A gas spring folds up the driver's step on a small truck. Its upper end is held by a pair of ears under the step's plate; you are designing that ear. The truck has two, so 600 a year.

The spring pushes with 950 N, nearly parallel to the plate when the step is folded. Its eye is 18 mm wide and 18 mm across, and turns on an 8 mm pin that passes through both ears. The pin's axis lies 20 mm from the plate's underside and 250 mm from the step's hinge. The ears stand 19 mm apart, and pin head and clip allow 32 mm over the pair.

The ear is welded to the plate, gets wet and dirty, and sits where a hand may reach when the step is up.

Each ear takes half of the 950 N, so strength is easy and the weld decides the shape. The ear is a flat S355 plate 6.35 mm thick, laser-cut as a trapezoid: 60 mm long where it meets the step and 26 mm at its outer end. The long root spreads the moment of 475 N × 20 mm along the weld, where it causes only about 2.5 MPa in the plate.

Two ears and the 19 mm gap make 31.7 mm, which fits the pin. The hole is 8.2 mm, a free fit that lets the pin be pushed through after welding. It keeps 8.9 mm of steel below it, so the ear reaches 4 mm past the spring's eye and shields it. The outer corners are rounded to 10 mm and the edges tumbled for the hands. The ear is symmetrical, so it serves on either side.

CAD program (build123d, mm):

```python
"""Spring ear. Two of them under the step hold the head of its gas spring.

The origin lies on the axis of the step's hinge; x runs out along the step, and the plate's underside is at y = 20.
"""

from build123d import *

T6 = 6.35
UP = (0, 0, 1)
DOWN = (0, 0, -1)
DOWEL_D = 8
STEP_H = 20
STEP_GAS_OUT = 250


def at(point, axis=UP, x_dir=None):
    """The place whose z runs along axis through point."""
    return Location(Plane(origin=point, z_dir=axis, x_dir=x_dir))


def rod(d, z0, z1, place=Location(), mode=Mode.ADD):
    with Locations(place * Location((0, 0, (z0 + z1) / 2))):
        Cylinder(d / 2, abs(z1 - z0), mode=mode)


def bore(d, z0, z1, place=Location()):
    rod(d, z0, z1, place, Mode.SUBTRACT)


def outline(*corners):
    """A sketch through corners (x, y) or (x, y, radius)."""
    with BuildSketch() as s:
        with BuildLine():
            Polyline(*[c[:2] for c in corners], close=True)
        make_face()
        for c in corners:
            if len(c) == 3:
                fillet(s.vertices().sort_by_distance((*c[:2], 0))[0], c[2])
    face = s.face()
    return face if face.normal_at().Z > 0 else -face


def symmetric(*corners):
    """The same, from the corners of its right half."""
    return outline(*corners, *[(-c[0], *c[1:]) for c in corners[::-1]])


def drilled(d, spots, depth, along=DOWN, **more):
    """Through holes that start at spots."""
    return [dict(at=p, along=along, d=d, depth=depth, **more) for p in spots]


def holes(table):
    for h in table:
        place = at(h["at"], h["along"])
        bore(h["d"], 0, h["depth"], place)
        if h.get("blind") and "pitch" in h:
            bore(h["d"] - h["pitch"], 0, h["depth"] + 3 * h["pitch"], place)
        if "countersink" in h:
            with Locations(place):
                Cone(h["countersink"] / 2, 0, h["countersink"] / 2, align=(Align.CENTER, Align.CENTER, Align.MIN), mode=Mode.SUBTRACT)


GAS_EYE_R = 13
SPRING_EAR_HOLES = drilled(DOWEL_D + 0.2, [(STEP_GAS_OUT, 0, T6)], T6)

with BuildPart() as p:
    extrude(Pos(STEP_GAS_OUT, 0) * symmetric((GAS_EYE_R, -GAS_EYE_R, 10), (30, STEP_H)), T6)
    holes(SPRING_EAR_HOLES)

result = p.part
```
